- Foot of a drone's landing leg: it joins the leg to the middle of its skid.
- Datum: the skid's axis. The skid is a 16 mm tube with a 1 mm wall, 442 mm long, and passes straight through.
- The leg is a 25 mm tube with a 1 mm wall, square to the skid. Its end sits 15.5 mm above the datum.
- Users set the skids parallel, and take legs and skids apart for repair, with hex keys. Neither tube may be drilled.
- Load: 98 N up through the skid in a level landing. Now and then one end of the skid touches first, with about 85 N.
- Wet grass and grit.
- Light, and slim enough not to catch in grass.
- 600 a year.

Both tubes must be gripped without holes and released separately, so this is two clamps in one block, milled from 6061 and anodised.

The leg sits 19.5 mm deep in a 25.1 mm bore with a 1.25 mm wall. An M2.5 screw in a lug at the rim closes it. The skid runs through a 16.03 mm bore in a foot 20 mm wide, closed by an M3 screw just above it.

For the foot to close, it must be split. A 3 mm slot runs up from the skid's bore and ends 7.5 mm below the rim. The band above is cut only through its lug, so with its screw in it forms a ring round the leg.

That ring is the weak point. A landing of 85 N on one skid end, 221 mm out, gives 19 N m and an estimated 255 MPa there, close to the alloy's 276 MPa. It has to be tested.

The part in build123d (millimetres):

```python
"""Skid tee. z runs up the leg from the skid's axis, y along the skid; -x is inboard."""

from math import cos, radians, sin
from build123d import *

TUBE_D = 25
SKID_D = 16  # roll-wrapped carbon tube 16 x 14
SOCKET_BORE = TUBE_D + 0.1  # takes a 25 mm tube; the slit closes it by up to 0.3
SLIT = 1
LEAD_IN = 0.4
M3 = 3
M3_CLEAR = 3.2
M25 = 2.5
M25_CLEAR = 2.7
LUG_REACH = 20.8
PINCH_AT = 17.3
TEE_D, TEE_FOOT_W, TEE_SHOULDER, TEE_FLOOR, TEE_TOP, TEE_LUG_W, TEE_LUG_L, TEE_SCREW_Z = 27.6, 20, 14, 15.5, 35, 8, 7, 10.6
TEE_SLOT_W, TEE_SLOT_TOP = 3, 27.5  # the slot frees the skid's clamp, and ends under the band that holds the leg
SIDES = (-1, 1)
UP = (Align.CENTER, Align.CENTER, Align.MIN)
DOWN = (Align.CENTER, Align.CENTER, Align.MAX)


def turned(x, y, angle):
    a = radians(angle)
    return x * cos(a) - y * sin(a), x * sin(a) + y * cos(a)


def lugged(d, lug_w, reach, rotation, root_r=1.5):
    """A round sleeve with its pinch lug."""
    with BuildSketch() as section:
        Circle(d / 2)
        Rectangle(reach, lug_w, rotation=rotation, align=(Align.MIN, Align.CENTER))
        fillet([section.vertices().sort_by_distance(turned(d / 2, s * lug_w / 2, rotation))[0] for s in SIDES], root_r)
    return section.sketch


def bore(depth, d=SOCKET_BORE):
    """A tube's seat with its lead-in, from a mouth at z = 0 downward."""
    with BuildPart() as seat:
        Cylinder(d / 2, depth, align=DOWN)
        Cone(d / 2, d / 2 + LEAD_IN, LEAD_IN, align=DOWN)
    return seat.part


def pinch_hole(width):
    """An M2.5 hole across a slit lug at z = 0: clear above the slit, tapped below it."""
    with BuildPart() as hole:
        Cylinder(M25_CLEAR / 2, width / 2 + 0.1, align=UP)
        Cylinder(M25 / 2, width / 2 + 0.1, align=DOWN)
    return hole.part


seat, pinch, r = bore(TEE_TOP - TEE_FLOOR), pinch_hole(TEE_LUG_W), TEE_FOOT_W / 2
with BuildPart() as tee:
    with BuildSketch(Plane.XZ):
        Circle(r)
        Rectangle(TEE_FOOT_W, TEE_SHOULDER, align=(Align.CENTER, Align.MIN))
    extrude(amount=TEE_D, both=True)
    Cylinder(TEE_D / 2, 2 * TEE_TOP, mode=Mode.INTERSECT)
    with Locations((0, 0, TEE_SHOULDER)):
        Cylinder(TEE_D / 2, TEE_TOP - TEE_SHOULDER, align=UP)
    with BuildSketch(Plane.XY.offset(TEE_TOP)):
        add(lugged(TEE_D, TEE_LUG_W, LUG_REACH, 90))
    extrude(amount=-TEE_LUG_L)
    with Locations((0, 0, TEE_TOP)):
        add(seat, mode=Mode.SUBTRACT)
    with Locations(Rot(90, 0, 0)):
        Hole((SKID_D + 0.03) / 2)
    with BuildSketch(Plane.XZ), Locations((0, TEE_SLOT_TOP / 2)):
        SlotOverall(TEE_SLOT_TOP, TEE_SLOT_W, rotation=90)
    extrude(amount=TEE_D, both=True, mode=Mode.SUBTRACT)
    Box(SLIT, TEE_D, TEE_TOP, align=(Align.CENTER, Align.MIN, Align.MIN), mode=Mode.SUBTRACT)
    with Locations(Pos(0, PINCH_AT, TEE_TOP - TEE_LUG_L / 2) * Rot(0, -90, 0)):
        add(pinch, mode=Mode.SUBTRACT)
    with Locations(Pos(0, 0, TEE_SCREW_Z) * Rot(0, -90, 0)):
        Cylinder(M3_CLEAR / 2, r, align=UP, mode=Mode.SUBTRACT)
        Cylinder(M3 / 2, r, align=DOWN, mode=Mode.SUBTRACT)

result = tee.part
```
